Two lugs carry the hinge on which our glass handler leans a pane forward and back. They stand on a flat steel base, inner faces 92 mm apart. The datum is the hinge pin's axis, 33 mm above the base.

The pin is 25 mm in diameter and stays still; the moving frame turns on it between the lugs. The pin has a 42 mm head at one end and a 44 mm washer at the other. A 4 mm key, 16.5 mm below the axis, stops it from turning. The base has a window whose edge is 40 mm behind the axis, and the lugs have to stay clear of it.

Pane and tilt cylinders together press down with up to 9 kN, half on each lug. It is used in the open. Please plan for 120 a year.

At 4.5 kN per lug, pressing down into the base, strength is easy to reach. I take 8 mm S355 plate, where the pin's bearing pressure is 4,500 / (25 × 8) = 23 MPa.

The eye has a radius of 26 mm. That backs the whole of the 44 mm washer and leaves metal round the key's hole, whose far edge is 18.5 mm from the axis.

The foot runs from 34 mm behind the axis to 18 mm ahead of it. Its rear end stays 6 mm short of the window, which is room for a weld round the toe.

The outline is laser-cut. The pin hole is reamed only after both lugs are welded to the base, in one pass through the pair, so that the pin goes in freely.

CAD program (CadQuery, mm):

```python
"""Hinge lug, lying flat: the origin is on the pin's axis, in one face; x points forward, y up from the base, and z along the pin."""

from math import hypot, sqrt
import cadquery as cq

CHEEK_T = 8
PLATE_T = 10
PIN_D = 25
PIN_KEY_D = 4
PIN_KEY_DROP = 16.5
HOUSING_DROP = 24  # this and the heights below lead to BASE_TOP, the base's upper face
DISC_T = 10
SADDLE_Z = HOUSING_DROP - DISC_T
SADDLE_T = 15
SEAT_CUT = 1
SLIDE_H = 42
HINGE_AT = (68, 112)
SADDLE_TOP = SADDLE_Z + SADDLE_T
CARRIAGE_Z = SADDLE_TOP - SEAT_CUT
SLIDE_TOP = CARRIAGE_Z + SLIDE_H
BASE_Z = SLIDE_TOP - SEAT_CUT
BASE_TOP = BASE_Z + PLATE_T


def tangent_point(x, y, r, side):
    """Where a line from (x, y) touches the circle of radius r round the origin; side is 1 or -1."""
    length = hypot(x, y)
    ux, uy = x / length, y / length
    lean = r / length
    across = side * sqrt(1 - lean**2)
    return r * (ux * lean + uy * across), r * (uy * lean - ux * across)


def make_hinge_lug():
    drop = BASE_TOP - HINGE_AT[1]
    r = 26
    back, front = (-34, drop), (18, drop)
    back_touch = tangent_point(*back, r, 1)
    front_touch = tangent_point(*front, r, -1)
    return (
        cq.Workplane("XY")
        .moveTo(*back_touch)
        .lineTo(*back)
        .lineTo(*front)
        .lineTo(*front_touch)
        .threePointArc((0, r), back_touch)
        .close()
        .extrude(CHEEK_T)
        .faces(">Z")
        .workplane(origin=(0, 0, 0))
        .hole(PIN_D)
        .faces(">Z")
        .workplane(origin=(0, 0, 0))
        .pushPoints([(0, -PIN_KEY_DROP)])
        .hole(PIN_KEY_D)
    )


result = make_hinge_lug()
```
